A robot's sheet-steel hood is open at the back on both sides of a mast. Close the two openings so that the hood can still be drawn off forward once the closures are removed.

Each opening is bounded by the mast's side at 105 mm from the midline, the hood's outer side at 300, a sill 170 mm above the floor and the hood's top at 615. The two openings mirror each other.

All fixing faces lie in one upright plane. Each side offers three M6 nuts: one on the chassis, at 245 from the midline and 191 high, and two on the hood, at 287 from the midline, 330 and 585 high. The mast is painted and mustn't be rubbed.

The covers only keep hands and dust out. Expect them to come off at each battery service. 300 a year.

All the fixing faces share one plane, so the cover can be a flat sheet. That also settles the mirrored openings: a flat panel turned over fits the other side, and one part number serves both.

It is 192 x 445 mm in 2 mm DC01. It starts 108 mm from the midline, 3 mm clear of the mast's paint, and ends flush with the hood's side, sill and top. No load acts on it beyond a hand or a knee, and three screws hold it against its frame.

The three holes are 6.6 mm for M6, which gives the play needed between a welded hood and a bolted chassis. The corners are rounded by 3 mm.

It is laser cut and has no folds. People handle it at each battery service, so the edges are brushed to a 0.3 mm break before the powder coat.

The part in FreeCAD (millimetres):

```python
"""Rear panel."""

import FreeCAD as App
import Part
from FreeCAD import Vector

CLEAR = {3: 3.4, 4: 4.5, 5: 5.5, 6: 6.6, 8: 9, 10: 11, 12: 13.5}  # ISO 273 medium
EDGE_BREAK = 0.3  # sheet and plate that a hand meets have their cut edges brushed; small holes are filled by a screw or grommet
PLATE_Z, PLATE_T = 146, 20
PLATE_TOP = PLATE_Z + PLATE_T
SKIRT_T = 4
HOOD_TAB = (245, 191)  # x and z of the rear panels' lower screws
BODY_W = 600
DECK = 615
HOOD_T = 2
SILL = PLATE_TOP + SKIRT_T
RETURN_SCREWS = [(287, z) for z in (330, 585)]
MAST_W = 210
MAST_X = MAST_W / 2
REAR = Vector(0, 1, 0)

# With the panels off on both sides of the mast and the robot's steering tiller folded, the hood lifts 38 and draws off forward under the door on the mast, its nose raised as it goes
panel = Part.makeBox(BODY_W / 2 - MAST_X - 3, HOOD_T, DECK - SILL, Vector(MAST_X + 3, -HOOD_T / 2, SILL))
corners = [e for e in panel.Edges if abs(e.CenterOfMass.y) < 1e-6]
panel = panel.makeFillet(3, corners)

holes = [Part.makeCylinder(CLEAR[6] / 2, HOOD_T + 2, Vector(x, -HOOD_T / 2 - 1, z), REAR)
         for x, z in (HOOD_TAB, *RETURN_SCREWS)]
panel = panel.cut(holes)

# The outline on both sides; the rims of the holes are closed edges with a single vertex
cut_edges = [e for e in panel.Edges
             if abs(abs(e.CenterOfMass.y) - HOOD_T / 2) < 1e-6 and len(e.Vertexes) == 2]
panel = panel.makeChamfer(EDGE_BREAK, cut_edges)

result = panel
Part.show(result)
```
